Between the two outer joints of a robot middle finger sits a short segment made in two halves. Yours is the upper half, with the end joint. Quantity: one.

From the end joint's axis, the lower half's flat face is 13 mm down. It is an oval 16.5 mm wide and 16.2 mm deep, with 2 mm pins 5.0 mm each side of centre that reach 3 mm into your piece. The closing line arrives 2.7 mm to the palm side of centre and the opening line 3.9 mm to the back; both are 0.8 mm thick.

The fingertip link has a tongue 7.6 mm thick on an M3 screw, bored 3.2 mm. Its end lies 4.5 mm below the axis, square behind and mitred at 45° in front. The lines cross it in a 3.4 mm groove, over a drum of 3 mm radius. The link is 15.5 mm deep and folds 90°, where it must stop.

The closing line can pull 91 N. Visitors work this joint thousands of times, and its screw must not creep out.

The difficulty is length: only 13 mm between joint face and axis, for pins, slot and the line's turn. The slot's floor is 4.8 mm below the axis, 0.3 mm under the tongue. The closing hole begins to flare 6.8 mm below the axis, which leaves 6.2 mm of straight hole above the joint face. The flare's 2.4 mm radius keeps a stalled line at 91 / (2.4 × 0.8) = 47 MPa, barely under PETG's yield of about 50 MPa.

The slot is 8.2 mm wide in a body of 16.1 mm, so each cheek has 3.95 mm, or 3.25 mm between slot and spot face. Both sides are spot-faced: an M3 × 20 screw threads through both cheeks and stands out 5.3 mm, room for two thin nuts locked together against creep.

A 45° slope on the floor meets the tongue's mitre at 90°. The palm side is cut flat for 7.9 mm below the axis, just past the folded link's half depth of about 7.8 mm.

PETG, printed on the joint face, gives an open slot without support. The holes are drilled after.

CAD program (build123d, mm):

```python
"""Middle middle fork. z runs up the finger from its knuckle's axis: the joint face lies at z = 56 and the end joint's axis at z = 69. The palm side faces -y."""

from collections import namedtuple
from functools import cache
from math import radians, tan
from build123d import *

GAP = 0.3  # clearance of printed faces
GLUE = 0.1  # bond line round dowels
LEAD_IN = 0.3  # chamfer at the mouths of bores
FAR = 30  # reach of a cut that runs out of the piece
LINE_D = 0.8  # tendon: smooth coated polyethylene braid, 90 kg fishing line, which stretches 0.3 % at the rated pull
FLARE_R, FLARE_L = 3 * LINE_D, 3.4  # radius and length of a bell mouth, wherever a line turns as it leaves a hole
LOW = (Align.CENTER, Align.CENTER, Align.MIN)
HIGH = (Align.CENTER, Align.CENTER, Align.MAX)
FORK_PILOT = 2.5
TONGUE_BORE = 3.2
PASSAGE = 1.8  # room round the drum in a tongue
LINE_HOLE_D = 2
LINE_SHIFT = 0.6  # the opening hole lies so far outside a drum's radius, the closing hole so far inside, under a thick lip
THROAT, KNUCKLE_THROAT = 2.3, 3.2  # a bell mouth begins so far behind a groove's end, and behind a knuckle fork's floor
CHEEK_BLEND = 6  # between the flat on a fork's palm side and its ramp
DOWEL_D, DOWEL_L = 2, 6  # two in each glued seam
SEAM_BEVEL = 0.3  # on each glue face, which lies on the printer's bed
DOWEL_SPREAD = 0.3  # of the width, each side
SPOT_D = 6.6
SPOT_DEPTH = 0.7
PAD_L, PAD_DEPTH = 13, 0.7  # flat on the palm side of a first segment
MITRE = 45  # of a fork's floor; the tongue's mitre makes up the rest of the bend, and the two meet as the stop
Hinge = namedtuple("Hinge", "at cheek hub drum tongue screw side nut", defaults=[False])
Digit = namedtuple("Digit", "name x z lean skin hinges seams tip groove bend")
INDEX = Digit("Index", 42.2, 101.3, 5,
              [(-8, 17.2, 16.6), (0, 17.8, 17), (11, 18.2, 17.6), (23.5, 17.7, 17.4), (39, 16.9, 16.4), (52.5, 15.7, 15.4), (65, 15.3, 14.8), (80, 15, 14.6)],
              [Hinge(0, 7.4, 5.7, 4.5, 8.8, 18, 1), Hinge(39, 7, 4.4, 3.4, 8.8, 18, 1), Hinge(65, 6.3, 4.4, 3, 7.2, 16, 1)],
              [23, 52, 79.5], 99, 3, 90)
MIDDLE = Digit("Middle", 13.2, 105, -0.5,
               [(-9, 18.2, 17.4), (0, 19, 17.8), (11, 19.4, 18.6), (25, 18.8, 18.4), (42, 17.6, 17.2), (56.5, 16.5, 16.2), (69, 16.1, 15.6), (85, 15.8, 15.4)],
               [Hinge(0, 7.8, 6, 4.8, 9.4, 22, -1, True), Hinge(42, 7.4, 4.5, 3.6, 9.2, 18, 1), Hinge(69, 7, 4.5, 3, 7.6, 20, -1, True)],
               [24.5, 56, 84.5], 105, 3.4, 90)
RING = Digit("Ring", -18.6, 95.2, -3.7,
             [(-8, 16, 15.6), (0, 16.6, 16), (10, 17.1, 16.6), (22.5, 17, 16.6), (37, 15.9, 15.4), (50, 14.7, 14.4), (61, 14.4, 14), (76, 13.6, 13.2)],
             [Hinge(0, 6.8, 5.4, 4.2, 8.2, 16, -1), Hinge(37, 6.4, 4.2, 3.4, 7.8, 16, 1), Hinge(61, 6, 4.1, 3, 6.8, 16, -1)],
             [22.5, 50, 76], 91, 3, 90)
LITTLE = Digit("Little", -43.7, 82.6, -14,
               [(-7, 14.8, 14.2), (0, 15.2, 14.6), (9, 15.6, 15.2), (19, 15.5, 15.2), (34, 14.4, 14), (45, 13.5, 13.2), (57, 13.2, 12.8), (69.5, 12.5, 12.2)],
               [Hinge(0, 5.8, 4.8, 3.8, 7.2, 16, -1), Hinge(34, 6, 4.1, 3.3, 7.2, 16, 1), Hinge(57, 5.4, 3.8, 3, 6.2, 14, -1)],
               [19, 45, 69.5], 84.5, 2.8, 90)
THUMB = Digit("Thumb", 70.4, 47.2, 52.5,
              [(-8, 22.4, 17.2), (0, 23, 17.8), (7, 23.4, 20), (14, 23.8, 21.4), (22, 21.8, 20.6), (30, 20.8, 19.8), (38, 20.8, 19.6), (46, 20.8, 19.6), (54, 20.4, 19.4)],
              [Hinge(0, 6.5, 5.1, 3.4, 10.6, 25, -1, True), Hinge(38, 8, 6.7, 2.8, 10.6, 20, -1)],
              [14, 54], 74, 5, 75)
FINGERS = [INDEX, MIDDLE, RING, LITTLE]
DIGITS = [LITTLE, RING, MIDDLE, INDEX, THUMB]  # in the order of their lines at the wrist


def spot(frame, x, y, z):
    """A point given in a frame."""
    return (frame * Pos(x, y, z)).position


def aim(frame, x, y, z):
    """A direction given in a frame."""
    return (spot(frame, x, y, z) - frame.position).normalized()


def girth(digit, z):
    """Width and depth of a digit at z."""
    a, b = next((a, b) for a, b in zip(digit.skin, digit.skin[1:]) if z <= b[0])
    t = (z - a[0]) / (b[0] - a[0])
    return a[1] + t * (b[1] - a[1]), a[2] + t * (b[2] - a[2])


def groove_length(digit, hinge):
    """From a pivot back to where the groove in its tongue ends."""
    if hinge.at:
        return max(hinge.hub + GAP, hinge.drum + PASSAGE) - GAP
    return hinge.cheek + GAP + (2 if digit in (INDEX, MIDDLE) else -1.5 if digit is THUMB else -0.2)


def throats(digit, hinge):
    """How far below and above a pivot the closing line's two bell mouths begin."""
    tongue = groove_length(digit, hinge) + THROAT
    return tongue, tongue if hinge.at else hinge.hub + GAP + KNUCKLE_THROAT


def hole_depth(hinge, side):
    """How far before (-1) or behind (1) a pivot the middle of a line's hole lies."""
    return hinge.drum + side * LINE_SHIFT


def line_spot(digit, side, z):
    """The middle of a line's hole at z: it runs straight from each hinge to the next."""
    for a, b in zip(digit.hinges, digit.hinges[1:]):
        if z < b.at:
            start, end = a.at + throats(digit, a)[1], b.at - throats(digit, b)[0]
            return Vector(0, side * (hole_depth(a, side) + (b.drum - a.drum) * (z - start) / (end - start)), z)
    return Vector(0, side * hole_depth(digit.hinges[-1], side), z)


def mitre(digit, front):
    """The point of a tongue's mitre that lies so far before the pivot."""
    return -front, front * tan(radians(digit.bend - MITRE)) - GAP / 2


def side_plane(frame, at=0, way=1):
    """Square to a pivot: x toward the back, y along the digit toward the piece that is being cut."""
    return Plane(origin=spot(frame, 0, 0, at), x_dir=(0, 1, 0), z_dir=aim(frame, way, 0, 0))


def round_bore(d, length):
    """A bore along z about the origin, with a lead-in at both mouths."""
    r, h = d / 2, length / 2
    with BuildPart() as bore:
        with BuildSketch(Plane.XZ):
            Polygon((0, -h - 1), (r + LEAD_IN + 1, -h - 1), (r, LEAD_IN - h), (r, h - LEAD_IN), (r + LEAD_IN + 1, h + 1), (0, h + 1), align=None)
        revolve(axis=Axis.Z)
    return bore.part


def bell_mouth(d, turn=90, width=FAR, land=0):
    """The flared end of a line's hole, along z from its throat at the origin; in a hinge it is only as wide as the groove. land: a flat round it."""
    with BuildPart() as bell:
        with BuildSketch(Plane.XZ):
            with BuildLine():
                flare = CenterArc((d / 2 + FLARE_R, 0), FLARE_R, 180, -turn)
                rim = flare @ 1 + (land, 0)
                if land:
                    Line(flare @ 1, rim)
                Polyline(rim, (rim.X, FLARE_L + land), (0, FLARE_L + land), (0, 0), flare @ 0)
            make_face()
        revolve(axis=Axis.Z)
        Box(width, FAR, FAR, mode=Mode.INTERSECT)
    return bell.part


@cache
def skin(name):
    """The outside of a digit from its knuckle to the cap."""
    digit = next(d for d in DIGITS if d.name == name)
    with BuildPart() as limb:
        for z, width, depth in digit.skin:
            with BuildSketch(Plane.XY.offset(z)):
                Ellipse(width / 2, depth / 2)
        loft()
    return limb.part


def fork_cuts(digit, hinge, way):
    """Rounds the cheeks, opens the slot, and bores and spot-faces for the screw."""
    r, floor = hinge.cheek, hinge.hub + GAP
    width, depth = girth(digit, hinge.at)
    flat = depth / 2 + 1.5
    plane = side_plane(Pos(), hinge.at, way)
    with BuildPart() as cheeks:
        with BuildSketch(plane) as outline:
            with BuildLine():
                RadiusArc((0, -r), (-r, 0), r)
                Polyline((-r, 0), (-r, flat), (-r - 4, flat + 8), (-FAR, flat + 8), (-FAR, -FAR), (FAR, -FAR), (FAR, -r), (0, -r))
            make_face()
            fillet(outline.vertices().sort_by_distance((-r, flat))[0], CHEEK_BLEND)
        extrude(amount=FAR, both=True)
    with BuildPart() as slot:
        with BuildSketch(plane):
            rise = floor + 8 * tan(radians(MITRE))
            Polygon((FAR, -FAR), (FAR, floor), (-hinge.hub, floor), (-hinge.hub - 8, rise), (-FAR, rise), (-FAR, -FAR), align=None)
        extrude(amount=hinge.tongue / 2 + GAP, both=True)
        with BuildSketch(Plane.XZ):  # lead-in for the tongue
            mouth, tip = hinge.tongue / 2 + GAP, hinge.at - way * r
            Polygon((-mouth - 1.5, tip - way), (mouth + 1.5, tip - way), (mouth - 0.5, tip + way), (0.5 - mouth, tip + way), align=None)
        extrude(amount=FAR / 2, both=True)
    with BuildPart() as screw_seat:
        with Locations(side_plane(Pos(), hinge.at, hinge.side)):
            Cylinder(FORK_PILOT / 2, 2 * FAR)
            with Locations((0, 0, SPOT_DEPTH - width / 2)):
                Cylinder(SPOT_D / 2, FAR, align=HIGH)
            if hinge.nut:
                with Locations((0, 0, width / 2 - SPOT_DEPTH)):
                    Cylinder(SPOT_D / 2, FAR, align=LOW)
    return [cheeks.part, slot.part, screw_seat.part]


def groove_cut(digit, hinge, plane):
    """The groove in a tongue: open on the palm side and at the tip, with a drum left standing round the pivot."""
    behind, length = hinge.drum + PASSAGE, groove_length(digit, hinge)
    with BuildPart() as groove:
        with BuildSketch(plane):
            Polygon((behind, -FAR), (behind, length), (-FAR, length), (-FAR, -FAR), align=None)
            Circle(hinge.drum, mode=Mode.SUBTRACT)
        extrude(amount=digit.groove / 2, both=True)
    return groove.part


def tongue_cuts(digit, hinge):
    """Leaves a tongue with a round nose, a mitred palm side and a square back that stops on the fork's floor."""
    r, plane = hinge.hub, side_plane(Pos(), hinge.at)
    with BuildPart() as nose:
        with BuildSketch(plane):
            with BuildLine():
                RadiusArc((0, -r), (-r, 0), r)
                Polyline((-r, 0), mitre(digit, r), mitre(digit, FAR), (-FAR, -FAR), (FAR, -FAR), (FAR, -r), (0, -r))
            make_face()
        extrude(amount=FAR, both=True)
    with BuildPart() as flanks:
        with Locations((0, 0, hinge.at + hinge.cheek + GAP)):
            Box(FAR, FAR, FAR, align=HIGH)
            Box(hinge.tongue, FAR, FAR, align=HIGH, mode=Mode.SUBTRACT)
    return [nose.part, flanks.part, groove_cut(digit, hinge, plane), plane * round_bore(TONGUE_BORE, hinge.tongue)]


def dowel_spots(digit, seam):
    return [(side * round(DOWEL_SPREAD * girth(digit, seam)[0], 1), 0, seam) for side in (-1, 1)]


def dowel_holes(digit, seam):
    with BuildPart() as holes:
        with Locations(*dowel_spots(digit, seam)):
            Cylinder(DOWEL_D / 2 + GLUE, DOWEL_L + 2 * GLUE)
            Cone(DOWEL_D / 2 + GLUE + LEAD_IN, DOWEL_D / 2, LEAD_IN + GLUE, align=LOW)
            Cone(DOWEL_D / 2, DOWEL_D / 2 + GLUE + LEAD_IN, LEAD_IN + GLUE, align=HIGH)
    return holes.part


def half_segment(digit, seam, hinge, kind):
    """One printed half of a segment, from a glued seam to a fork or a tongue."""
    way = 1 if seam > hinge.at else -1
    with BuildPart() as half:
        add(skin(digit.name))
        with Locations((0, 0, seam)):
            Box(FAR, FAR, abs(seam - hinge.at) + hinge.cheek + 2, align=HIGH if way > 0 else LOW, mode=Mode.INTERSECT)
        chamfer(half.faces().sort_by(Axis.Z)[-1 if way > 0 else 0].edges(), SEAM_BEVEL)
        for cut in fork_cuts(digit, hinge, way) if kind == "fork" else tongue_cuts(digit, hinge):
            add(cut, mode=Mode.SUBTRACT)
        for side, mouth in ((-1, throats(digit, hinge)[way > 0]), (1, hinge.drum + 0.2)):  # the opening line runs straight from drum to drum
            start, end = (line_spot(digit, side, z) for z in (hinge.at + way * mouth, seam + way))
            with Locations(Plane(origin=start, x_dir=(1, 0, 0), z_dir=start - end)):
                Cylinder(LINE_HOLE_D / 2, (end - start).length, align=HIGH, mode=Mode.SUBTRACT)
                if side < 0:
                    add(bell_mouth(LINE_HOLE_D, width=digit.groove), mode=Mode.SUBTRACT)
        add(dowel_holes(digit, seam), mode=Mode.SUBTRACT)
        if digit in FINGERS and seam == digit.seams[0]:
            pad = PAD_DEPTH - girth(digit, seam)[1] / 2
            with BuildSketch(side_plane(Pos(), seam + 1 - PAD_L / 6)):
                Polygon((pad, -PAD_L / 2), (pad, PAD_L / 2), (pad - 2, PAD_L / 2 + 2), (pad - 2, -PAD_L / 2 - 2), align=None)
            extrude(amount=FAR, both=True, mode=Mode.SUBTRACT)
    return half.part


digit = MIDDLE

result = half_segment(digit, digit.seams[1], digit.hinges[2], "fork")
```
